Pulls on an instrument's cable must end at the wall and not at the solder joints inside, so this part grips the jacket, 3.1 mm in diameter, without cutting it. It sits in a 4.5 mm bore in the wall; 3.85 mm below the outer face that bore ends in a 60° cone, which narrows from 4 to 3.5 mm. A threaded bushing pushes on the part from outside, and its flat end stops 2.5 mm below the same face. The cable is threaded through before the bushing is tightened, and has to slide freely until then. Need: 600 a year.

The bushing's fixed stop and the cone set how far the ring closes, so its length decides the grip. It is 1.8 mm long and, once clamped, reaches from 2.5 to 4.3 mm below the wall's face, into the cone.

Closed, its bore is 2.85 mm, which squeezes the 3.1 mm jacket by 0.25 mm. A single slit, 1.7 mm wide, lets it rest open for threading; 0.6 mm of slit is still left when closed, so its ends do not meet before it grips.

The outside is 4.4 mm, loose in the 4.5 mm bore, and tapers at 60° over the last 0.5 mm, to 3.83 mm at the tip, to match the cone.

PEEK is springy enough to open and close and softer on the jacket than metal. The ring is turned from bar and then slit, and it is drawn open, as it is turned. Turned to its closed sizes, its bore would rest at 2.85 mm, 0.25 mm under the jacket, and the cable would not slide freely before the bushing is tightened. So the bore is 3.2 mm: the open ring clears both jacket and wall by 0.1 mm in diameter, and the cone then closes it by 0.35 mm, to the 2.85 mm bore and 0.6 mm slit.

The part in FreeCAD (millimetres):

```python
"""Cable collet, drawn open, as turned. z = 0 is its outer end, 2.5 mm below the wall's outer face once clamped; z runs inward."""

import math
import FreeCAD as App
import Part
from FreeCAD import Vector

BUSH_IN = 2.5
GLAND_DRILLED = 3.85
CONE_D = 4
CONE_ANGLE = 60
COLLET_D, COLLET_BORE, COLLET_L, COLLET_SLIT = 4.4, 3.2, 1.8, 1.7  # open, so that the jacket slides
COLLET_CLOSING = 0.35  # in diameter, as the cone closes the ring on the jacket
CONE_TAPER = 2 * math.tan(math.radians(CONE_ANGLE / 2))
COLLET_TIP = CONE_D - (BUSH_IN + COLLET_L - GLAND_DRILLED) * CONE_TAPER + COLLET_CLOSING
COLLET_CONE = (COLLET_D - COLLET_TIP) / CONE_TAPER

collet = Part.makeCylinder(COLLET_D / 2, COLLET_L - COLLET_CONE)
collet = collet.fuse(Part.makeCone(COLLET_D / 2, COLLET_TIP / 2, COLLET_CONE, Vector(0, 0, COLLET_L - COLLET_CONE)))
collet = collet.cut(Part.makeCylinder(COLLET_BORE / 2, COLLET_L))
collet = collet.cut(Part.makeBox(COLLET_D, COLLET_SLIT, COLLET_L, Vector(0, -COLLET_SLIT / 2, 0)))

result = collet.removeSplitter()
Part.show(result)
```
